Please design the skeleton of a robot's lower forearm, from the twist drive to the wrist. Origin on the twist axis (z up), x across, y back.

- Top: the drive's output faces down at z = -1, with a 12 mm spigot, dowels of 3 mm at x = ±9 and six M3 threads on an 18 mm circle, in threes 40 degrees apart at front and back.
- Wrist: a pivot block 15.6 mm wide turns ±45 degrees on 5 mm pins along x, at z = -152, y = 0.
- Two 17 mm linear actuators hang in front, on M3 ball studs centred at (±13, -20, -24) with 6 mm shoulders. They work a lever on the hand at y = -23, z = -152. Each pulls or pushes 200 N.
- A circuit board's back lies at y = 10, with M2 screws at x = 13, z = -42 and x = -13, z = -78.
- The drive is hollow: a cable comes down through its spigot to the board. Another runs from the board past the pivot block to the hand.
- Two cover halves clamp 16 mm thick ears at (±25.5, -7) and (±21.5, -112) in x, z. Inside them there is room to y = 24 and x = ±28 at the low end.

Yearly need: 1,000.

The actuators set the load, not the hand's weight. The wrist's pins take their counter-force at y = 0, and the space for them and the board pushes the frame's spine back to y = 19. Two at 200 N therefore bend it with 400 N × 19.1 mm = 7.6 N m.

Strength is easy: a plate 32 mm wide and 7.8 mm thick sees 24 MPa. Stiffness decides. Over the 95 mm between the end blocks, that moment tips the wrist by about 0.5 degrees; a 4 mm plate would give 3.4. So the plate takes nearly all the depth that the covers leave, and its rear face is at y = 23.

The top block is 10 mm thick. A lug 14 mm wide carries the ball studs, one on each face. The wrist fork has a 16 mm gap, 0.2 mm of air on either side of the block, and 5 mm cheeks that grip the pins. Ears and board posts are part of the piece. I mill it from 7075 in one, since the wrist must stay true to the twist axis.

CAD program (build123d, mm):

```python
"""Forearm frame. A back plate between the twist's output and the wrist's fork, with the lug that the wrist actuators hang on."""

import math
from dataclasses import dataclass
from itertools import accumulate
from build123d import *

FOREARM, FOREARM_TWIST = 260, 108  # elbow to wrist, and to the twist's seam


def sin(degrees):
    return math.sin(math.radians(degrees))


def cos(degrees):
    return math.cos(math.radians(degrees))


def polar(r, angle, centre=(0, 0)):
    return centre[0] + r * cos(angle), centre[1] + r * sin(angle)


def bolt_circle(pcd, count, start=0, centre=(0, 0)):
    return [polar(pcd / 2, start + 360 * k / count, centre) for k in range(count)]


CLEAR = {1.6: 1.8, 2: 2.4, 2.5: 2.9, 3: 3.4, 4: 4.5, 5: 5.5, 6: 6.6, 8: 9}  # clearance holes, ISO 273 medium
BUTTON_HEAD = {3: (5.7, 1.65, 2), 4: (7.6, 2.2, 2.5), 5: (9.5, 2.75, 3), 6: (10.5, 3.3, 4)}  # ISO 7380: head, height, key
LEAD_IN = 0.4
TIGHT, SLIP = {3: 2.98, 4: 3.98, 5: 4.98, 6: 5.98, 8: 7.97}, 0.03  # reamed holes that grip m6 pins; play of those that slip onto them
OUTPUT_Z = 9
ROLLER_TOP, NIP = 5, 0.15  # upper side of the crossed roller bearing; gap that the screws close to clamp each of its rings
SPRING_H = 2
BELL_T = 2
BOARD_GAP = 3.5
GEAR_PLAY = 0.3
CARRIER_T = 1.8
PHASE_PITCH = 5


@dataclass(frozen=True)
class Driver:
    """A round driver board; its sockets lie on its x axis."""
    name: str
    d: float
    bore: float
    screw_angles: tuple
    pegs: tuple = ()  # of Micro-Fit 3.0 sockets

    @property
    def screws(self):
        return [polar(self.d / 2 - 3.5, a) for a in self.screw_angles]

    @property
    def phases(self):
        return [(k * PHASE_PITCH, self.d / 2 - 3.2) for k in (-1, 0, 1)]


ARM_DRIVER = Driver("Arm driver board", 49, 13.5, (48, 228))


@dataclass(frozen=True)
class Module:
    """A hollow joint drive along z: its shoulder seats on z = 0, its output looks up, its board down."""
    name: str
    d: float  # housing
    nose: float  # pilot
    cap: float  # thickness of the bearing cap
    front: float  # from the shoulder to the motor's room
    roller: tuple  # crossed roller bearing: bore, outside, width
    bearing: str
    mount: tuple  # bolt circle, count and thread in the shoulder
    output: tuple  # the same in the output, the angle between its screws, and the length of its two dowels
    cap_screws: tuple  # bolt circle, count, thread, length
    bell_screws: tuple  # count, thread
    motor: tuple  # stator diameter, stack, end winding, air gap diameter, rotor bore, bare rim, slots
    torque: float  # of the motor, lasting
    gear: str
    ratio: int
    rating: tuple  # rated and peak N m, degrees a second
    grams: tuple  # stack, windings, rotor, gear set, crossed roller bearing
    shaft: tuple  # bore and outside of the rotor's bearings
    tube: float  # cable tube
    driver: Driver
    stages: tuple = ()  # planetary set: module and face width, from the output stage back
    spline: tuple = ()  # strain wave set: outside, width, bolt circle and screws of the circular spline; the flexspline and the room round it
    fins: int = 0
    lid_bevel: float = 1.2

    bore = property(lambda m: m.roller[0])
    race = property(lambda m: m.roller[1])
    roller_z = property(lambda m: ROLLER_TOP - m.roller[2])
    lip = property(lambda m: m.bore + round(0.7 * (m.race - m.bore)))
    shrink = property(lambda m: round(0.0008 * m.race, 2))  # the outer ring stays tight at 85 C
    stack_top = property(lambda m: -(m.front + 1 + m.motor[2]))
    stack_bottom = property(lambda m: m.stack_top - m.motor[1])
    end = property(lambda m: m.stack_bottom - m.motor[2] - 1.5)
    board_z = property(lambda m: m.end - BELL_T - BOARD_GAP)
    planetary = property(lambda m: bool(m.stages))
    case_d = property(lambda m: m.d - 2.4)
    carrier_z = property(lambda m: min(m.roller_z - 2, -6) if m.planetary else -8)
    stage_z = property(lambda m: list(accumulate((-width - 2 * GEAR_PLAY - CARRIER_T for _, width in m.stages), initial=m.carrier_z)))
    tail_z = property(lambda m: m.stage_z[-1] + CARRIER_T - 1 if m.planetary else 1.2 - m.front)  # back of the gear set
    input_z = property(lambda m: (m.tail_z - 1.2, m.stage_z[-2] - GEAR_PLAY) if m.planetary else (m.tail_z, m.tail_z + m.spline[1]))  # of the first sun or wave generator
    input_bore = property(lambda m: m.shaft[0] + 1.5)
    waist = property(lambda m: m.input_bore - 0.5)  # of the rotor's hub, between its seats
    spring_z = property(lambda m: (NIP if m.planetary else m.carrier_z) - SPRING_H)  # the rotor's front bearing floats under it
    pilot = property(lambda m: 16 if m.tube > 10 else 12)
    cap_circle = property(lambda m: bolt_circle(*m.cap_screws[:2], 180 / m.cap_screws[1] * (m.cap_screws[1] != m.mount[1])))
    cap_seat = property(lambda m: -m.cap_screws[2] - 0.5)
    spline_circle = property(lambda m: bolt_circle(*m.spline[2:4]))
    bell_circle = property(lambda m: bolt_circle((m.d + m.motor[0]) / 2, m.bell_screws[0], 180 / m.bell_screws[0]))
    lid_circle = property(lambda m: bolt_circle((m.d + m.motor[0]) / 2, 4)[1:])


ARM_MODULE = Module("Arm module", 59, 45, 7, 25.7, (25, 41, 8), "3.83 kN", (52, 6, 2.5), (18, 6, 3, 40, 18), (52, 6, 2.5, 10), (3, 2),
                    (51, 8, 3.5, 35, 26, 1.6, 18), 0.25, "strain wave reducer, hollow cup set 14", -100, (7.8, 28, 270), (43, 45, 33, 120, 50),
                    (15, 21), 9.525, ARM_DRIVER, spline=(50, 6, 44, 8, 35.6, 38))
FOREARM_BACK = (15.2, 23)
ELBOW_BLOCK = 10
CUFF_SEAT = 8 - FOREARM_TWIST
EAR = 8  # half thickness of the ears between the covers' bosses
FOREARM_EARS = [(s * x, z) for s in (-1, 1) for x, z in ((25.5, -7), (21.5, -112))]
WRIST_Z, FOREARM_TOP = FOREARM_TWIST - FOREARM, CUFF_SEAT + FOREARM_TWIST - OUTPUT_Z
WRIST_POST = 7
WRIST_ANCHOR = (-20, -24)
WRIST_BOARD_AT = (10, -60)
WRIST_BOARD_SCREWS = [(-13, -18), (13, 18)]
WAYS = {"x": Vector(1, 0, 0), "y": Vector(0, 1, 0), "z": Vector(0, 0, 1)}


def spot(axis, level, u, v):
    return Vector({"x": (level, u, v), "y": (u, level, v), "z": (u, v, level)}[axis])


def disc(d, centre=(0, 0)):
    return [(*centre, d / 2)]


def oblong(u0, u1, v0, v1, r=0):
    (u0, u1), (v0, v1) = sorted((u0, u1)), sorted((v0, v1))
    return list(dict.fromkeys([(u0 + r, v0 + r, r), (u1 - r, v0 + r, r), (u1 - r, v1 - r, r), (u0 + r, v1 - r, r)]))


def sketch(axis, level, outline, grow=0.0):
    rings = [(u, v, r + grow) for u, v, r in outline]
    if len(rings) == 1:
        return Face(Wire.make_circle(rings[0][2], Plane(spot(axis, level, *rings[0][:2]), z_dir=WAYS[axis])))
    normals = [math.degrees(math.atan2(b[1] - a[1], b[0] - a[0]) - math.acos((a[2] - b[2]) / math.dist(a[:2], b[:2]))) for a, b in zip(rings, rings[1:] + rings[:1])]
    on, edges = lambda ring, angle: spot(axis, level, *polar(ring[2], angle, ring)), []
    for k, ring in enumerate(rings):
        way = math.copysign(1, ring[2])
        turn = way * ((way * (normals[k] - normals[k - 1]) + 1e-6) % 360)
        if ring[2] and abs(turn) > 0.01:
            edges.append(Edge.make_three_point_arc(on(ring, normals[k - 1]), on(ring, normals[k - 1] + turn / 2), on(ring, normals[k])))
        edges.append(Edge.make_line(on(ring, normals[k]), on(rings[(k + 1) % len(rings)], normals[k])))
    return Face(Wire(edges))


def prism(axis, a, b, outline, draft=0.0):
    """The solid of an outline from level a to level b; with draft it grows toward b."""
    if not draft:
        return Solid.extrude(sketch(axis, a, outline), WAYS[axis] * (b - a))
    grow = abs(b - a) * math.tan(math.radians(draft))
    if len(outline) == 1:
        u, v, r = outline[0]
        return Solid.make_cone(r, r + grow, abs(b - a), Plane(spot(axis, a, u, v), z_dir=WAYS[axis] * (b - a)))
    return Solid.make_loft([sketch(axis, a, outline).outer_wire(), sketch(axis, b, outline, grow).outer_wire()], ruled=True)


def pad(axis, a, b, *outlines, mode=Mode.ADD):
    """Extrudes outlines from level a to level b into the part being built."""
    extrude([sketch(axis, a, outline) for outline in outlines], amount=b - a, dir=WAYS[axis], mode=mode)


def pocket(axis, a, b, *outlines):
    pad(axis, a, b, *outlines, mode=Mode.SUBTRACT)


def holes(axis, a, b, d, centres):
    pocket(axis, a, b, *(disc(d, c) for c in centres))


def output_circle(m, clock=0, centre=(0, 0)):
    """The screws stand in two groups, between the dowels."""
    pcd, count, _, step, _ = m.output
    return [polar(pcd / 2, clock + side + step * (k - (count - 2) / 4), centre) for side in (90, 270) for k in range(count // 2)]


def output_dowels(m, clock=0, centre=(0, 0)):
    """They pass the torque from gear set to flange to link, and keep the joint's zero."""
    return bolt_circle(m.output[0], 2, clock, centre)


def bore(axis, a, b, d, centre=(0, 0)):
    """A fitting bore from a to b, with a lead-in at a."""
    holes(axis, a, b, d, [centre])
    add(prism(axis, a + math.copysign(LEAD_IN, b - a), a, disc(d, centre), 45), mode=Mode.SUBTRACT)


def output_seat(m, axis, flange, face, clock, centre=(0, 0), sunk=0):
    """The pilot bore and the holes for screws and dowels in a link that is bolted to a module's output; the screws enter at face."""
    bore(axis, flange, face, m.pilot, centre)
    holes(axis, flange, face, CLEAR[m.output[2]], output_circle(m, clock, centre))
    holes(axis, flange, face, m.output[2] + SLIP, output_dowels(m, clock, centre))
    if sunk:
        holes(axis, face, face + math.copysign(sunk, flange - face), BUTTON_HEAD[m.output[2]][0] + 0.5, output_circle(m, clock, centre))


under, block, (ear_x, ear_z), (low_x, low_z) = FOREARM_TOP - ELBOW_BLOCK, WRIST_Z + 46, FOREARM_EARS[2], FOREARM_EARS[3]
(y, z), (back, rear) = WRIST_BOARD_AT, FOREARM_BACK
with BuildPart() as frame:
    pad("z", under, FOREARM_TOP, [(-WRIST_POST, -26, 0), (WRIST_POST, -26, 0), (16, -12, 0), (16, rear, 0), (-16, rear, 0), (-16, -12, 0)])
    pad("x", -16, 16, [(back, block - 12, 0), (rear, block - 12, 0), (rear, under + 1, 0), (back - 4, under + 1, 0), (back - 4, under, 0), (back - 3.3, under - 3.3, -3.3)])
    pad("x", -13, 13, [(0, WRIST_Z, 7), (rear, block - 12, 0), (rear, block, 0), (-EAR, block, 0)])
    pad("x", -WRIST_POST, WRIST_POST, [(*WRIST_ANCHOR, 6), (-12, under - 3.3, -3.3), (-11, under, 0), (-11, under + 1, 0), (-26, under + 1, 0)])
    pad("y", -EAR, EAR, oblong(-low_x - 4, low_x + 4, low_z - 6, block), *(oblong(s * 14, s * (ear_x + 4), ear_z - 4, ear_z + 4) for s in (1, -1)))
    posts = [(-u, z - v) for u, v in WRIST_BOARD_SCREWS]
    pad("y", y, back, *(disc(5, c) for c in posts))
    holes("y", y, y + 8, 2, posts)
    pocket("y", -20, rear, oblong(-8, 8, WRIST_Z - 20, WRIST_Z + 30, 5))
    pocket("y", -20, 12, oblong(-8, 8, WRIST_Z, block + 8, 5))  # for the driver, and the hand's cable
    output_seat(ARM_MODULE, "z", FOREARM_TOP, under, 180)
    holes("x", -13, 13, TIGHT[5], [(0, WRIST_Z)])
    holes("x", -WRIST_POST, WRIST_POST, 3, [WRIST_ANCHOR])
    holes("y", -EAR, EAR, CLEAR[3], FOREARM_EARS)

result = frame.part
```
